Each end of a wound rotor core needs a piece that keeps 24 V coils of 0.18 mm enamelled wire off the steel and stops them spreading; that makes 100,000 a year. The core is 13 mm long and 23 mm across, with five slots between teeth 3 mm wide. Slot floors lie 4.2 mm from the axis and the mouths are 2.2 mm wide. On each tooth a pip 1.02 mm across may stand 0.25 mm proud, at 8.5 mm radius. Measured from the core's end face, a 5.2 mm hub passes through the middle, and at one end it has a lug 1 mm wide, in line with a slot, from 1.1 to 2.5 mm high and out to 3.4 mm radius. That lug must be held against turning. A flange closes the space above 2.5 mm, and a 0.3 mm fillet fills its corner with the hub. The coils run hot, and UL 94 V-0 is required.

Coil tension and heat point to V-0 nylon with 30% glass, injection moulded. One shape serves both ends, so both carry the lug's notch.

A 0.8 mm star covers the end face. Liners 0.8 mm thick reach 2.4 mm into the slots with 0.1 mm of play; they key the piece and carry the wire past the steel's corners. They leave 8.2 mm of slot unlined in the middle, where the taut wires stand off the steel. A voltage test must prove that.

An inner skirt, 5.4 mm in bore and 1.6 mm above the star, keeps the coils off the hub. Guards of the same height at the rim stop them flying outward, and are open at the slot mouths for winding. The total height of 2.4 mm clears the flange by 0.1 mm. But a sharp inner edge on the skirt would clear the fillet under the flange by only 0.02 mm, which moulding tolerances can use up. That edge therefore has a 0.2 mm chamfer, and clears the fillet by 0.1 mm too. A notch 1.2 mm wide takes the lug, and 1.2 mm holes clear the pips.

CAD program (CadQuery, mm):

```python
"""Core insulator. A star that covers one end of the core, with liners that key into the slots and guards that keep the coils in."""

from math import cos, radians, sin, tan
import cadquery as cq

EDGE_BREAK = 0.2
ROOT_RADIUS = 0.3
SLIP_PLAY = 0.1  # a side, where a moulding or a pressing slips into place
SLEEVE_R = 2.6  # the hub that passes through the middle
POLES = 5
ROTOR_R = 11.5
POLE_PITCH = 360 / POLES
TOOTH_WIDTH, TOOTH_LENGTH, YOKE_R = 3, 9.7, 4.2
SLOT_OPENING, SLOT_LIP, SLOT_CORNER = 2.2, 10.7, 0.3
INTERLOCK_D = 1
INTERLOCK_R = 8.5
LINER, LINER_DEPTH, LINER_R, SKIRT_HEIGHT, GUARD_HEIGHT = 0.8, 2.4, 11.2, 1.6, 1.6
LUG_WIDTH, LUG_LENGTH = 1, 1.4
COIL_REACH = 9.7


def ring(outer_r, inner_r, height, z=0):
    return cq.Workplane("XY", origin=(0, 0, z)).circle(outer_r).circle(inner_r).extrude(height)


def circles(part, z, *radii):
    """The round edges of these radii at height z."""
    rounds = part.edges("%CIRCLE").filter(lambda edge: abs(edge.Center().z - z) < 0.001)
    return rounds.filter(lambda edge: any(abs(edge.radius() - radius) < 0.001 for radius in radii))


def slot_corners():
    """A winding slot about +x, from its floor round to its opening."""
    lean = radians(POLE_PITCH / 2)
    floor = (YOKE_R, YOKE_R * tan(lean) - TOOTH_WIDTH / 2 / cos(lean))
    shoe = (TOOTH_LENGTH * cos(lean) + TOOTH_WIDTH / 2 * sin(lean), TOOTH_LENGTH * sin(lean) - TOOTH_WIDTH / 2 * cos(lean))
    upper = [floor, shoe, (SLOT_LIP, SLOT_OPENING / 2), (ROTOR_R + 1, SLOT_OPENING / 2)]
    return [(x, -y) for x, y in upper] + upper[::-1]


def slot(inset, bottom, height):
    return (
        cq.Workplane("XY", origin=(0, 0, bottom))
        .polyline(slot_corners())
        .close()
        .offset2D(-inset, "intersection")
        .extrude(height)
        .edges("|Z")
        .filter(lambda edge: edge.Center().x < TOOTH_LENGTH)
        .fillet(SLOT_CORNER)
    )


def at_poles(part):
    """A copy of the part at each pole."""
    shape = part.val()
    return cq.Workplane("XY").polarArray(0, 0, 360, POLES).eachpoint(lambda loc: shape.moved(loc), True)


hub_r = SLEEVE_R + SLIP_PLAY
through = LINER + LINER_DEPTH

liner = slot(SLIP_PLAY, -LINER_DEPTH, LINER_DEPTH).intersect(
    cq.Workplane("XY", origin=(0, 0, -LINER_DEPTH)).circle(LINER_R).extrude(LINER_DEPTH)
)
insulator = (
    ring(LINER_R, hub_r, LINER)
    .union(at_poles(liner))
    .union(ring(hub_r + LINER, hub_r, SKIRT_HEIGHT, LINER))
    .union(ring(LINER_R, LINER_R - LINER, GUARD_HEIGHT, LINER))
)
insulator = circles(insulator, LINER, hub_r + LINER, LINER_R - LINER).fillet(ROOT_RADIUS)
# The skirt's inner edge clears the fillet between the hub and its flange
insulator = circles(insulator, LINER + SKIRT_HEIGHT, hub_r).chamfer(EDGE_BREAK)
# The notch takes the hub's lug, and so clocks the hub to the slots
insulator = insulator.cut(
    cq.Workplane("XY", origin=(hub_r, 0, LINER + SKIRT_HEIGHT - LUG_LENGTH)).box(
        3 * LINER, LUG_WIDTH + 2 * SLIP_PLAY, LUG_LENGTH, centered=(True, True, False)
    )
)

windings = at_poles(slot(SLIP_PLAY + LINER, -through, 2 * through))
openings = (
    cq.Workplane("XY")
    .polarArray(LINER_R, 0, 360, POLES)
    .rect(2 * (LINER_R - COIL_REACH), SLOT_OPENING + LINER)
    .extrude(through, both=True)
)
interlocks = (
    cq.Workplane("XY")
    .polarArray(INTERLOCK_R, POLE_PITCH / 2, 360, POLES)
    .circle(INTERLOCK_D / 2 + SLIP_PLAY)
    .extrude(through, both=True)
)

result = insulator.cut(windings).cut(openings).cut(interlocks)
```
